An M4 stud 35 mm long pulls a clamp arm down onto the syringe in a small pump, and this part is its thread. It belongs to a tray of 1 mm 304 sheet, in a 6.1 mm hole, and is polished with it. Heights are from the tray floor's upper face. The stud's lower end is between 2.6 above, for the largest syringe, and 16 below, for the smallest; with a syringe in, the nut under the arm never comes lower than 16. The arm pulls with 20 N, 32 mm to one side. The tray slides on a block 10 mm high whose back face is 3.5 mm from the stud's axis, and this part should keep the tray straight along it. Ethanol wipes are usual. Plan for 300 a year.

For the largest syringe the stud ends 2.6 mm above the floor, so the thread has to rise above the tray. I give it a head 7 mm high and 7 across, which leaves 4.4 mm engaged there. Below, a 6 mm spigot 10 long passes through the sheet and runs 0.5 mm clear of the block's back, where it guides the tray.

It is turned from 304, like the tray, so that both can be brazed and polished together. The head's shoulder is only 0.5 mm wide, so the braze must carry the load. The moment is 20 x 32 = 640 N mm, which gives about 38 MPa in the spigot at the floor. The M4 thread is 11 mm long; the lowest 6 mm are opened to 4.2, which shortens the tapping and lets the stud pass.

The model, in FreeCAD:

```python
"""Clamp boss."""

import FreeCAD as App
import Part
from FreeCAD import Vector

SPIGOT_D = 6
SPIGOT_L = 10
BOSS_D = 7
BOSS_H = 7
SPIGOT_BORE, SPIGOT_BORE_DEEP = 4.2, 6
BEVEL = 0.3

boss = Part.makeCylinder(BOSS_D / 2, BOSS_H)
top_edges = [e for e in boss.Edges if abs(e.CenterOfMass.z - BOSS_H) < 1e-6]
boss = boss.makeChamfer(BEVEL, top_edges)

spigot_end = Vector(0, 0, -SPIGOT_L)
spigot = Part.makeCylinder(SPIGOT_D / 2, SPIGOT_L, spigot_end)
boss = boss.fuse(spigot).removeSplitter()

boss = boss.cut(Part.makeCylinder(4 / 2, SPIGOT_L + BOSS_H, spigot_end))
boss = boss.cut(Part.makeCylinder(SPIGOT_BORE / 2, SPIGOT_BORE_DEEP, spigot_end))

result = boss
Part.show(result)
```
